Two spring flaps in a host's cage hold a transceiver plug by shoulders at x = 33.8 mm (from its nose tip), which are flat out to y = ±8.78 and then chamfered; design the piece that lifts both flaps past the flat when a finger tab pulls it back 2 mm, to a stop in the body at x = 71, which stands up to z = 4.6, with up to 30 N. It runs in side channels of the body from z = 1.45 to 7.35, between y = 8.43 and 9.17, deepened to y = 7.53 from x = 33.8 to 38.2 where the flaps drop in; ahead of the shoulders only z = 3.25 to 5.55 is open, from x = 31.4, and a groove below the deep part, down to z = 0.65, has an outer wall at y = 8.23. From x = 62.1 back, the body's sides are cut back to y = 8.43 from z = 4.6 up to its top at z = 10.35. The tab joins it across the top of the body at z = 11.3 to 11.8, from x = 62.7 back, and two 2.2 diameter springs at y = ±7.2, z = 4.8 push it forward from seats at x = 64.1, with 8.5 of room at rest, when the tab bears on the body at x = 61. We build 200,000 a year.

One U of stainless 304 strip, half hard and 0.5 thick, joins both sides, so one pull lifts both flaps. A progressive die makes it in a single thickness.

- Each arm dips by 0.9, which puts its outer face at y = 8.18 and leaves the flap about 0.6 of shoulder.
- A finger 2 high ramps out to y = 9.07. After 2 of travel its crest lies under the flap at y = 8.92 or more, less up to 0.15 as the flap presses the arm onto the channel's floor. The flap's end, at the shoulder, then still rides at about 9.06 - 0.15 = 8.91, past the flat. The crest slopes, so the flap's own pressure helps the slider home.
- A tooth 0.8 high runs in the groove below and keeps the arm from splaying.
- Each arm's lower rear edge stands at x = 69, so it meets the stop after 2.
- A lug bent inwards at x = 55.6 takes each spring. Its window leaves 2.4 x 0.5 of arm, where 15 N a side would average 15/1.2 = 12.5 MPa.
- Two tongues, 3 wide and bent down at 45°, anchor the tab at the bridge's front edge.

CAD program (CadQuery, mm):

```python
"""Latch slider. Stamped U: a bridge, and two arms that dip behind the latch shoulders and end in ramped fingers."""

import math

import cadquery as cq

WIDTH = 18.35
HALF = WIDTH / 2
LENGTH, TOP = 72.7, 11.8
SEAM = 4.6
BRIDGE_X = 62.7
PLAY = 0.1
CLEAR = 0.3
PAST = 1
SHEET = 0.5
BEND_R = 0.5
ARM_Z, ARM_H, FINGER_H, HEEL_X = 4.4, 5.6, 2, 69
TIP_X, RISE_X, ARM_X, DIP_X, JOG_X, DIP = 31.7, 33.8, 34.3, 35.9, 40, 0.9
CREST, CREST_RISE = 0.8, 0.15  # the crest slopes too, so that a cage's flap helps the slider home
TOOTH_L = 1.2
TOOTH_H = 0.8
ARM_Y = HALF - PLAY - SHEET / 2
ARM_LINE = [(BRIDGE_X, ARM_Y), (JOG_X, ARM_Y), (DIP_X, ARM_Y - DIP), (RISE_X, ARM_Y - DIP), (TIP_X + CREST, ARM_Y - CREST_RISE), (TIP_X, ARM_Y)]
LUG_X, LUG_Y, LUG_H, LUG_SLOT, WINDOW_X = 55.6, 6.15, 2, 0.6, 52.4  # each lug covers the end of its spring
TONGUE_Y, TONGUE_W, TONGUE_X, TONGUE_L, TONGUE_ANGLE = 6, 3, BRIDGE_X - 0.35, 0.85, 45
SPRING_Z = 4.8


def pair(solid):
    return solid.mirror("XZ", union=True)


def flank(line, thickness, radius):
    """Left side of a bent sheet: its start, the two ends of each bend, its end."""
    points = [cq.Vector(*p) for p in line]
    runs = [(b - a).normalized() for a, b in zip(points, points[1:])]
    sides = [cq.Vector(-run.y, run.x, 0) * (thickness / 2) for run in runs]
    edge = [points[0] + sides[0]]
    for i, corner in enumerate(points[1:-1]):
        reach = (radius + thickness / 2) * math.tan(runs[i].getAngle(runs[i + 1]) / 2)
        edge += [corner - runs[i] * reach + sides[i], corner + runs[i + 1] * reach + sides[i + 1]]
    edge.append(points[-1] + sides[-1])
    return [(p.x, p.y) for p in edge]


def strip(line, thickness, radius, plane, start, end):
    """Sheet bent along its middle line, with that inner radius, drawn from start to end off the plane."""
    there, back = flank(line, thickness, radius), flank(line[::-1], thickness, radius)
    outline = cq.Workplane(plane).workplane(offset=start).moveTo(*back[-1])
    for edge in (there, back):
        outline = outline.lineTo(*edge[0])
        for bend_start, bend_end in zip(edge[1:-1:2], edge[2:-1:2]):
            outline = outline.lineTo(*bend_start).tangentArcPoint(bend_end, relative=False)
        outline = outline.lineTo(*edge[-1])
    return outline.close().extrude(end - start)


def tongues():
    """Two tongues slope down from the bridge's front edge; the pull tab is moulded round them."""
    z, angle = TOP - SHEET / 2, math.radians(TONGUE_ANGLE)
    line = [(BRIDGE_X + PAST, z), (TONGUE_X, z), (TONGUE_X - TONGUE_L * math.cos(angle), z - TONGUE_L * math.sin(angle))]
    return pair(strip(line, SHEET, BEND_R, "XZ", TONGUE_Y - TONGUE_W / 2, TONGUE_Y + TONGUE_W / 2))


low, high, root = ARM_Z - ARM_H / 2, ARM_Z + ARM_H / 2, LUG_X + BEND_R
side = (
    cq.Workplane("XZ")
    .polyline([(0, ARM_Z - FINGER_H / 2), (ARM_X, ARM_Z - FINGER_H / 2), (ARM_X, low - TOOTH_H), (ARM_X + TOOTH_L, low - TOOTH_H), (ARM_X + TOOTH_L, low),
               (HEEL_X, low), (HEEL_X, SEAM + CLEAR), (LENGTH, SEAM + CLEAR), (LENGTH, TOP),
               (BRIDGE_X, TOP), (BRIDGE_X, high), (ARM_X, high), (ARM_X, ARM_Z + FINGER_H / 2), (0, ARM_Z + FINGER_H / 2)])
    .close()
    .extrude(WIDTH, both=True)
    .edges("|Y")
    .edges(cq.selectors.BoxSelector((ARM_X - 1, -1, 0), (HEEL_X + 1, 1, TOP - 1)))
    .fillet(SHEET / 2)
)
window = (
    cq.Workplane("XZ")
    .moveTo(WINDOW_X, SPRING_Z)
    .rect(root - WINDOW_X, LUG_H + 2 * LUG_SLOT, centered=(False, True))
    .extrude(WIDTH, both=True)
)
lug = [(root + 1, ARM_Y), (LUG_X - SHEET / 2, ARM_Y), (LUG_X - SHEET / 2, LUG_Y)]
arm = (
    strip([(LENGTH, ARM_Y), *ARM_LINE[1:]], SHEET, BEND_R, "XY", low - TOOTH_H, TOP - SHEET - BEND_R)
    .intersect(side.cut(window))
    .union(strip(lug, SHEET, BEND_R, "XY", SPRING_Z - LUG_H / 2, SPRING_Z + LUG_H / 2))
)
slider = (
    strip([(-ARM_Y, high), (-ARM_Y, TOP - SHEET / 2), (ARM_Y, TOP - SHEET / 2), (ARM_Y, high)], SHEET, BEND_R, "YZ", BRIDGE_X, LENGTH)
    .union(pair(arm))
    .union(tongues())
)

result = slider
```
